Outside the left frame post of a wheeled show robot, a block steadies the outer end of the wheel's bearing housing. Take the axle line and the block's inner face as datum. The housing has a 33.95 mm body and a 62 mm flange that seats 36 mm outboard; two M5 screws hold the flange, 24 mm above and below the axle. At 20 mm forward and 118 mm up, a 34 mm spacer meets the inner face, and an M8 socket-head bolt ties the block through it to the post. The tyre's flank is about 55 mm outboard of the inner face. A 450 N wheel load can press the spacer against the block with about 540 N. The robot works on dry floors, and one such block is made a year.

The block must be thick where it guides the housing but needs little material at the tie bolt. I mill it from 40 mm 6061-T6 plate, faced to 36 mm, in two set-ups and anodise it.

Round the axle it stays solid, about 57 mm wide, with a 34 mm bore through the full thickness. A 0.5 mm lead-in at the outer side helps the housing enter. Two M5 threads, 12 mm deep, take the flange screws.

Above that, a pocket opens outward and leaves a 4 mm floor and walls of about 4 to 6 mm. The M8 head sits on this floor, inside the block's thickness and away from the tyre. The pocket starts 33 mm above the axle, so 16 mm of solid metal remains over the bore and the upper M5 thread has material round it. The outline narrows upward to a 34 mm wide head that matches the spacer.

The model, in build123d:

```python
"""Left axle block.

Drawn lying on its inner face, z = 0, with the axle line on z, which points outboard; x points to the robot's back and y up.
AXLE_Z, BLOCK_BOTTOM and TIE_Z are heights above the floor.
"""

from functools import cache
from math import cos, hypot, radians, sin, tan
from build123d import *

AXLE_Z = 212
HOUSING_D = 34
HOUSING_BOLT_R = 24
BLOCK_T = 36
BLOCK_BOTTOM = 165
BLOCK_W = 52
BLOCK_WALL = 4
BLOCK_CORNER = 7
TIE_Y = -20
TIE_Z = 330
SPACER_D = 34


def outline(*corners):
    """A face through corners (x, y) or (x, y, radius). A radius is cut back to what its two sides leave room for."""
    points = [Vector(c[0], c[1]) for c in corners]
    sides = [b - a for a, b in zip(points, points[1:] + points[:1])]
    halves = [radians(a.get_angle(b)) / 2 for a, b in zip(sides[-1:] + sides, sides)]
    wanted = [c[2] * tan(h) if len(c) > 2 and h > 0.005 else 0 for c, h in zip(corners, halves)]
    room = [min(1, (s.length - 0.4) / (a + b)) if a + b else 1 for s, a, b in zip(sides, wanted, wanted[1:] + wanted[:1])]
    ends, edges = [], []
    for i, p in enumerate(points):
        back, before, after = wanted[i] * min(room[i - 1], room[i]), sides[i - 1].normalized(), sides[i].normalized()
        ends.append((p - before * back, p + after * back))
        edges.append([Edge.make_tangent_arc(ends[i][0], before, ends[i][1])] if back else [])
    face = Face(Wire([e for i, arc in enumerate(edges) for e in (*arc, Edge.make_line(ends[i][1], ends[(i + 1) % len(ends)][0]))]))
    return face if face.normal_at().Z > 0 else -face


def ring(radius, count, start=0):
    return [(radius * cos(radians(start + 360 * i / count)), radius * sin(radians(start + 360 * i / count))) for i in range(count)]


def section(*profile):
    """Half the section of a turned piece, from (diameter, z) or (diameter, z, chamfer)."""
    return Plane.XZ * outline(*[(d / 2, z) for d, z in chamfered(profile)])


def chamfered(profile):
    corners = []
    for i, (d, z, *size) in enumerate(profile):
        for other in (profile[i - 1], profile[(i + 1) % len(profile)]) if size else ():
            share = size[0] / hypot((other[0] - d) / 2, other[1] - z)
            corners.append((d + (other[0] - d) * share, z + (other[1] - z) * share))
        corners += [] if size else [(d, z)]
    return corners


def hole(at, along, d, depth, **more):
    """A drilled hole. With tap it is drawn at the thread's size, to tap_depth if it is blind; with ream at the reamer's."""
    return {"at": tuple(at), "along": tuple(along), "d": d, "depth": depth, **more}


def drill(holes):
    for h in holes:
        d, depth, wide = h["d"], h["depth"], h.get("tap") or h.get("ream") or h["d"]
        full = h.get("tap_depth", depth - 0.01)
        profile = [(0, -0.5), (wide, -0.5), *([(wide, full), (d, full)] if wide != d else []), (d, depth), (0, depth + 0.3 * d)]
        add(Plane(h["at"], z_dir=h["along"]) * Solid.revolve(section(*profile), 360, Axis.Z), mode=Mode.SUBTRACT)


HOUSING_BOLTS = ring(HOUSING_BOLT_R, 2, 90)
TIE = (TIE_Y, TIE_Z - AXLE_Z)
BLOCK = [(-BLOCK_W / 2, BLOCK_BOTTOM - AXLE_Z, 8), (BLOCK_W / 2, BLOCK_BOTTOM - AXLE_Z, 8), (BLOCK_W / 2, 35, 60), (TIE_Y + SPACER_D / 2, TIE[1] - 8, 20), (TIE_Y + SPACER_D / 2, TIE[1] + SPACER_D / 2, SPACER_D / 2 - 0.5), (TIE_Y - SPACER_D / 2, TIE[1] + SPACER_D / 2, SPACER_D / 2 - 0.5), (TIE_Y - SPACER_D / 2, 60, 100)]
BLOCK_POCKET = [(-28, 33, BLOCK_CORNER), (BLOCK_W / 2 - BLOCK_WALL, 33, BLOCK_CORNER), (TIE_Y + SPACER_D / 2 - BLOCK_WALL, TIE[1] - 9, 20), (TIE_Y + SPACER_D / 2 - BLOCK_WALL, TIE[1] + SPACER_D / 2 - BLOCK_WALL, 12), (TIE_Y - SPACER_D / 2 + BLOCK_WALL, TIE[1] + SPACER_D / 2 - BLOCK_WALL, 12), (TIE_Y - SPACER_D / 2 + BLOCK_WALL, 60, 100)]
BLOCK_FLOOR = 4
BLOCK_HOLES = [hole((*TIE, BLOCK_FLOOR), (0, 0, -1), 9, BLOCK_FLOOR + 1), *[hole((x, y, BLOCK_T), (0, 0, -1), 4.2, 16, tap=5, tap_depth=12) for x, y in HOUSING_BOLTS]]


@cache
def make_left_axle_block():
    with BuildPart() as block:
        extrude(outline(*BLOCK), amount=BLOCK_T)
        extrude(Pos(0, 0, BLOCK_FLOOR) * outline(*BLOCK_POCKET), amount=BLOCK_T, mode=Mode.SUBTRACT)
        with Locations((0, 0, BLOCK_T)):
            CounterSinkHole(HOUSING_D / 2, HOUSING_D / 2 + 0.5, counter_sink_angle=90)
        drill(BLOCK_HOLES)
    return block.part


result = make_left_axle_block()
```
